- Ties the two side plates of a walking robot's thigh together and guides the leg's wiring.
- Datum: the servo axis at the thigh's lower end, midway between the plates; x across, y back, z up the thigh.
- Plates: inner faces at x = ±16. M2.5 screws come through both at y = -3 and 13, z = 43.
- Free height: from the lower servo's top at z = 25 to the upper servo at z = 59.
- Four leads, 2.2 mm thick, climb within 6.1 mm of the middle at y = 23. Their 8.3 × 5 mm plugs must be threaded through.
- The hip drive's 2.7 N m pushes one plate up and pulls the other down, with 84 N each.
- Dry rooms, frequent falls.
- Two per robot, 1,000 a year.

Two plates held only at their ends can shift against each other like a parallelogram. A cross-piece screwed at two points to each plate stops that.

It is a small tray of 1.5 mm 5052-H32. The flat top is at z = 51. Side tabs, 13 mm deep and 26 mm long, lie on the plates and hold clinch nuts, each 5 mm from the tab's ends and lower edge. A front lip, bent down 18 mm, stiffens the top and still clears the lower servo by 8 mm. The lip is 31.5 mm wide, so it goes between the plates with 0.25 mm to spare on each side, and small gaps separate its bend from those of the tabs.

Behind the tabs, the top runs on to y = 28 and has a 14 × 5.5 mm eye at y = 23. It passes the plugs, and a rubber grommet then keeps the leads off the cut edge.

The model, in OpenSCAD:

```openscad
/* Thigh web. A tray between the thigh plates: front lip, two side tabs and a cable eye; its top is z = 0. */

$fn = 96;

SHEET = 1.5;
CLINCH_HOLE = 4.2;
CLINCH_EDGE = 5;
SERVO_FACE = 16;
// top, front and back count from the lower servo's axis; drop and tab are the depths of the lip and the side tabs
WEB_TOP = 51;
WEB_DROP = 18;
WEB_FRONT = -14;
WEB_BACK = 18;
WEB_TAB = 13;
WEB_HOLES = [[-3, 43], [13, 43]];
EYE_OUT = 10;
EYE_SLOT = [14, 5.5];
THIGH_EYE = WEB_BACK + EYE_OUT / 2;
FAR = 150;
eps = 0.01;

half = SERVO_FACE - 0.25;
relief = WEB_HOLES[0][0] - CLINCH_EDGE - SHEET;
flat = SERVO_FACE - 2 * SHEET - 0.75;

module rectangle(u0, v0, u1, v1, r = 0) {
    offset(r = r) offset(delta = -r)
        translate([u0, v0]) square([u1 - u0, v1 - v0]);
}

// The section of a sheet bent down at u0 and u1, with its top at 0.
module strip(u0, u1) {
    difference() {
        rectangle(u0, -FAR, u1, 0, 2 * SHEET);
        rectangle(u0 + SHEET, -FAR + SHEET, u1 - SHEET, -SHEET, SHEET);
    }
}

// The tray from above: full width at the lip, narrower between the tabs.
module plan() {
    offset(r = -0.7) offset(delta = 0.7) {
        rectangle(-half, WEB_FRONT - 1, half, relief);
        rectangle(-flat, WEB_FRONT, flat, WEB_BACK + EYE_OUT, 3);
    }
}

module tray() {
    intersection() {
        rotate([90, 0, 90])
            linear_extrude(2 * SERVO_FACE, center = true)
                strip(WEB_FRONT, FAR);
        translate([0, 0, -WEB_DROP])
            linear_extrude(WEB_DROP + 1) plan();
    }
}

module tabs() {
    translate([0, WEB_BACK, 0])
        rotate([90, 0, 0])
            linear_extrude(WEB_BACK - relief - SHEET)
                intersection() {
                    strip(-SERVO_FACE, SERVO_FACE);
                    rectangle(-SERVO_FACE - 1, -WEB_TAB, SERVO_FACE + 1, 1);
                }
}

module clinch_holes() {
    for (p = WEB_HOLES)
        translate([0, p[0], p[1] - WEB_TOP])
            rotate([0, 90, 0])
                cylinder(d = CLINCH_HOLE, h = 2 * SERVO_FACE + 2, center = true);
}

module cable_eye() {
    translate([0, THIGH_EYE, -SHEET - eps])
        linear_extrude(SHEET + 2 * eps)
            hull()
                for (side = [-1, 1])
                    translate([side * (EYE_SLOT[0] - EYE_SLOT[1]) / 2, 0])
                        circle(d = EYE_SLOT[1]);
}

difference() {
    union() {
        tray();
        tabs();
    }
    clinch_holes();
    cable_eye();
}
```
